Two joints of a robot start their gear trains with the same pinion on a 10 mm motor shaft with a 3 mm key. From the shaft's shoulder, the shaft ends at 24 or 25 mm with an M3 thread in its end, and the mating wheels, of module 1 with 69 and 45 teeth at 45 and 33 mm centres, have their teeth from 23 to 32 mm; the motor is pulled out with its pinion through a 26 mm hole. It runs in grease at up to 4,400 rpm with peaks of 1.5 N m, and 800 are needed a year.

Both centre distances fit 21 teeth: (21 + 69)/2 = 45 and (21 + 45)/2 = 33. The tips are 23 mm across and pass the 26 mm hole.

The tooth load is small, 1.5/0.0105 = 143 N, but the pinion turns fastest of the train. So it is 16MnCr5, hobbed, with its teeth case-hardened and its bore ground.

The teeth are 10.5 mm wide, a little wider than the wheels. The hub behind them is 18 mm, just under the root circle of 18.5, so the hob runs out freely.

A 12 mm counterbore starts 25.5 mm from the shoulder, beyond the end of either shaft. A washer and an M3 screw in it therefore draw the pinion onto the shoulder, not onto the shaft's end. The 7 mm depth sinks a 4 mm washer and the screw's head flush. At least 2.4 mm of wall stays over the keyway.

The model, in FreeCAD:

```python
"""Motor pinion. From the motor shaft's shoulder at z = 0; J4 and J5 share it."""

import math
import FreeCAD as App
import Part
from FreeCAD import Vector

LEAD = 0.5  # lead-in chamfer
BACKLASH = 0.04
SHAFT = 10
KEY_WIDE, KEY_DEEP = 3, 1.4  # DIN 6885: width, depth in the hub
MODULE, TEETH = 1, 21
HUB, LONG, TEETH_LONG = 18, 32.5, 10.5
END_BORE, END_FLOOR = 12, 25.5


def polar(radius, angle, z=0):
    return Vector(radius * math.cos(math.radians(angle)), radius * math.sin(math.radians(angle)), z)


def gear_outline(module, teeth, z):
    """Involute teeth, 20 degrees, with a gap on +x."""
    pitch, pressure = module * teeth / 2, math.radians(20)
    base, root, tip = pitch * math.cos(pressure), pitch - 1.25 * module, pitch + module

    def involute(r):
        a = math.acos(min(base / r, 1))
        return math.tan(a) - a

    def half_gap(r):
        return math.degrees((math.pi * module / 2 + BACKLASH) / (2 * pitch) + involute(r) - involute(pitch))

    start = max(base, root + 0.4 * module)
    flank = [(r, half_gap(r)) for r in (start, (start + tip) / 2, tip)]
    floor = half_gap(start) - math.degrees(0.25 * module / root)
    edges = []
    for k in range(teeth):
        gap, following = 360 * k / teeth, 360 * (k + 1) / teeth
        rise = [polar(r, gap + a, z) for r, a in flank]
        fall = [polar(r, following - a, z) for r, a in flank[::-1]]
        floor_start, floor_end = polar(root, gap - floor, z), polar(root, gap + floor, z)
        edges += [
            Part.LineSegment(floor_start, floor_end).toShape(),
            Part.LineSegment(floor_end, rise[0]).toShape(),
            Part.Arc(*rise).toShape(),
            Part.Arc(rise[2], polar(tip, (gap + following) / 2, z), fall[0]).toShape(),
            Part.Arc(*fall).toShape(),
            Part.LineSegment(fall[2], polar(root, following - floor, z)).toShape(),
        ]
    return Part.Face(Part.Wire(edges))


# Hub, running 1 mm into the teeth
hub = Part.makeCylinder(HUB / 2, LONG - TEETH_LONG + 1)
hub = hub.makeChamfer(LEAD, [e for e in hub.Edges if e.CenterOfMass.z < 1e-6])

gear = gear_outline(MODULE, TEETH, LONG - TEETH_LONG).extrude(Vector(0, 0, TEETH_LONG))
pinion = hub.fuse(gear).removeSplitter()

# The hub's bore, H7, with its keyway on +x
bore = Part.makeCylinder(SHAFT / 2, LONG + 2, Vector(0, 0, -1))
keyway = Part.makeBox(SHAFT / 2 + KEY_DEEP, KEY_WIDE, LONG + 2, Vector(0, -KEY_WIDE / 2, -1))

# Recess for the end washer
recess = Part.makeCylinder(END_BORE / 2, LONG - END_FLOOR + 1, Vector(0, 0, END_FLOOR))

pinion = pinion.cut(bore).cut(keyway).cut(recess).removeSplitter()

result = pinion
Part.show(result)
```
